- Lets a status lamp shine out of a drone's motor pod and closes the opening against water.
- Datum: the pod's axis; z 0 is the joint with the lid.
- The opening is in a round wall, 41 mm in inside radius at the joint and 40.5 mm at z −11. Its outside radius is 45 mm at the rim, but only about 43 mm from z −3.5 down. It is 22 mm wide at z −9, 25 mm at z 0, and open at the top until the lid goes on.
- A circuit board inside reaches radius 38.5, with its top at z −12.1.
- The lid's O-ring, 1.5 mm thick in a groove 1.15 mm deep, runs at radius 42.75 and so crosses the top of the opening.
- A guard outside has two upright posts, 24 mm apart, some 11 mm in front of the lens.
- Learners knock the pod about, so the lens must not be pushed out or crack.
- Sunlight, rinse water, 0 to 40 °C.
- Six per drone, 18,000 a year.

Transparent, tough and weather-exposed suggests polycarbonate, tinted dark grey and moulded in one shot.

The opening widens upward, so the lens is a matching wedge, 0.15 to 0.2 mm smaller at each side. It drops in from above before the lid closes and traps it. A flange behind the wall, 30 mm wide against the opening's 25, keeps it from coming out; it also gives glue a surface to seal on.

The lid's O-ring is squeezed by only 0.35 mm, so the lens's top has to lie close under the joint. The lens therefore has no play in height: its foot stands on the opening's sill, and below the ring its top lies 0.09 mm under the joint, which leaves 0.26 mm of squeeze. With the sides' play at top and foot too, the top would sink to 0.34 mm under the joint, and water could pass. The two upper corners are sharp, like the opening's; rounded to 1 mm, each would leave a notch over 1 mm wide for the ring to cross. The lens must be glued down on the sill, and the glue must also fill the gaps at the sides up to the joint.

The flange lies between radii 39.1 and 40.4. That leaves 0.6 mm to the board's edge and a thin gap to the wall for the glue, 0.6 mm at the top and 0.1 mm at the foot.

The window part reaches out to radius 44.5, half a millimetre inside the rim. Below the rim, though, it stands 1.3 to 1.5 mm proud of the wall, and only the guard's posts are there to meet a knock first. Something narrower than the 24 mm between them can strike the lens, and then the glue alone keeps it from being pushed in; a trial knock on a glued pod must show that it holds. It is hollowed from behind, which keeps the side walls near 1.8 mm, those at top and foot near 2 mm, and the face about 2.9 mm at its middle. Solid, it would be over 5 mm thick and could sink.

CAD program (build123d, mm):

```python
"""Pod lens."""

import math
from build123d import *

DRAFT = 0.6
POD_D = 90
POD_ROOM_D = 82
POD_WINDOW = [(-11, -9), (11, -9), (12.5, 0), (-12.5, 0)]
# The window part where its draft starts; the draft lifts its foot to the sill. Its upper corners are sharp, for the O-ring
LENS_WINDOW = [(-10.89, -9.05), (10.89, -9.05), (12.4, 0, 0), (-12.4, 0, 0)]
BASE = (Align.CENTER, Align.CENTER, Align.MIN)
CUT = Mode.SUBTRACT
KEEP = Mode.INTERSECT


def corners(x0, x1, y0, y1):
    return [(x0, y0), (x1, y0), (x1, y1), (x0, y1)]


def inset(points, by):
    """The polygon with every side moved inward."""
    flat = [Vector(*p[:2]) for p in points]
    turn = math.copysign(1, sum(a.cross(b).Z for a, b in zip(flat, flat[1:] + flat[:1])))
    moved = []
    for k, p in enumerate(flat):
        m, n = (Vector(0, 0, turn).cross(side).normalized() for side in (p - flat[k - 1], flat[(k + 1) % len(flat)] - p))
        q = p + (m + n) * (by / (1 + m.dot(n)))
        moved.append((q.X, q.Y, *points[k][2:]))
    return moved


def outline(points, plane=Plane.XY, radius=0):
    """A sketch through corners (u, v) or (u, v, radius)."""
    with BuildSketch(plane) as sketch:
        Polygon(*[p[:2] for p in points], align=None)
        for u, v, *own in points:
            if r := own[0] if own else radius:
                fillet(sketch.vertices().sort_by_distance((u, v, 0))[0], r)
    return sketch.sketch


def drafted(points, start, end, radius=0, plane=Plane.XY, draft=DRAFT):
    """A prism that has the outline at start and narrows toward end."""
    narrow = inset(points, abs(end - start) * math.tan(math.radians(draft)))
    with BuildPart() as prism:
        loft([outline(points, plane.offset(start), radius), outline(narrow, plane.offset(end), radius)], ruled=True)
    return prism.part


def rod(d, z0, z1, mode=Mode.ADD):
    with Locations((0, 0, min(z0, z1))):
        Cylinder(d / 2, abs(z1 - z0), align=BASE, mode=mode)


inside, wall = POD_ROOM_D / 2 - 1.9, POD_ROOM_D / 2 - 0.6
with BuildPart() as flange:
    add(drafted(corners(-15, 15, -11, -0.1), inside - 5, wall + 1, 1, Plane.YZ))
    rod(2 * wall, -POD_D, POD_D, KEEP)
with BuildPart() as lens:
    add(drafted(LENS_WINDOW, inside - 5, POD_D / 2 + 1, 1, Plane.YZ))
    rod(POD_D - 1, -POD_D, POD_D, KEEP)
    add(flange.part)
    rod(2 * inside, -POD_D, POD_D, CUT)
    add(drafted(inset(POD_WINDOW, 1.8), inside - 5, wall + 1.2, 1, Plane.YZ, 2), mode=CUT)

result = lens.part
```
